In a robot's gripper this piece lies on the face of the drive servo and carries the two posts of the finger rail. Taking the servo's output axis as origin, its face is 28.5 mm wide and runs from −11.25 to 35.25 mm in height; four long M2 bolts clamp through it at (±11, −8) and (±11, 32), a crank hub 21.8 mm across turns in the middle, and the posts, 5 mm across with M3 threads, stand at (±46, 0). If one finger alone is blocked at full drive, one post pulls and the other presses with up to 57 N. One goes into each arm, 100 a year, for use in a dry room.

Posts 92 mm apart on a servo 28.5 mm wide call for a plate with wings. I cut it by laser from 3 mm aluminium 5052-H32, tumble it and anodise it black.

Each post's 57 N acts 32 mm out from the servo's side. There the wing is about 31 mm wide, with a section modulus of 31 × 3² / 6 = 46 mm³, so it sees 57 × 32 / 46 = 40 MPa, well within this alloy. The wings widen toward the servo and run into it with large radii.

The middle hole is 22.6 mm, which leaves the crank's hub 0.4 mm all round. Only 1.15 mm of metal stays between it and the lower bolt holes. Those holes are 2.3 mm, narrower than the sheet is thick, so they are drilled and not burnt.

The part in OpenSCAD (millimetres):

```openscad
// Front plate.

$fn = 96;

// clearance holes
CLEAR_2 = 2.3;
CLEAR_3 = 3.4;

SMALL_W = 28.5;
SMALL_H = 46.5;
SMALL_HEAD = 11.25;
SMALL_CORNER_X = [-8, 32];
SMALL_CORNER_Y = 11;

FRONT_T = 3;
CORNERS = [for (s = [-1, 1], z = SMALL_CORNER_X) [s * SMALL_CORNER_Y, z]];
POST_Y = 46;
WING_R = 5.5;
FRONT_HOLE = 22.6;
WING_ROOT = [17, -14];  // where its upper and lower edge leave the servo's side

SMALL_FOOT = SMALL_H - SMALL_HEAD;

w = SMALL_W / 2;
upper = WING_ROOT[0];
lower = WING_ROOT[1];

// A whole outline from its right half.
function mirror_u(half) = concat(
    half,
    [for (i = [len(half) - 1 : -1 : 0]) [-half[i][0], half[i][1], half[i][2]]]
);

// Where the edge from (w, z) runs into the round end of the wing.
function touch(z, s) =
    let (turn = atan2(z, w - POST_Y) - s * acos(WING_R / norm([z, w - POST_Y])))
    [POST_Y + WING_R * cos(turn), WING_R * sin(turn), 0];

// The arc of radius r that rounds corner p between its neighbours a and b.
function fillet(a, p, b, r, steps = 24) =
    let (
        u = (a - p) / norm(a - p),
        v = (b - p) / norm(b - p),
        half = acos(u * v) / 2,
        centre = p + (u + v) / norm(u + v) * r / sin(half),
        from = p + u * r / tan(half) - centre,
        start = atan2(from[1], from[0]),
        sweep = sign(cross(v, u)) * (180 - 2 * half)
    )
    [for (i = [0 : steps])
        let (t = start + sweep * i / steps)
        centre + r * [cos(t), sin(t)]];

function xy(p) = [p[0], p[1]];

// A polygon of [x, y, corner radius] points.
module rounded_polygon(points) {
    n = len(points);
    polygon([
        for (i = [0 : n - 1])
            let (p = points[i])
            each p[2] > 0
                ? fillet(xy(points[(i + n - 1) % n]), xy(p), xy(points[(i + 1) % n]), p[2])
                : [xy(p)]
    ]);
}

module holes(points, d) {
    for (p = points)
        translate(p) circle(d = d);
}

module face() {
    posts = [[-POST_Y, 0], [POST_Y, 0]];

    difference() {
        union() {
            rounded_polygon(mirror_u([
                [w, SMALL_FOOT, 2],
                [w, upper, 16],
                touch(upper, 1),
                touch(lower, -1),
                [w, lower, 40]
            ]));
            for (p = posts)
                translate(p) circle(WING_R);
        }
        holes([[0, 0]], FRONT_HOLE);
        holes(posts, CLEAR_3);
        holes(CORNERS, CLEAR_2);
    }
}

linear_extrude(FRONT_T) face();
```
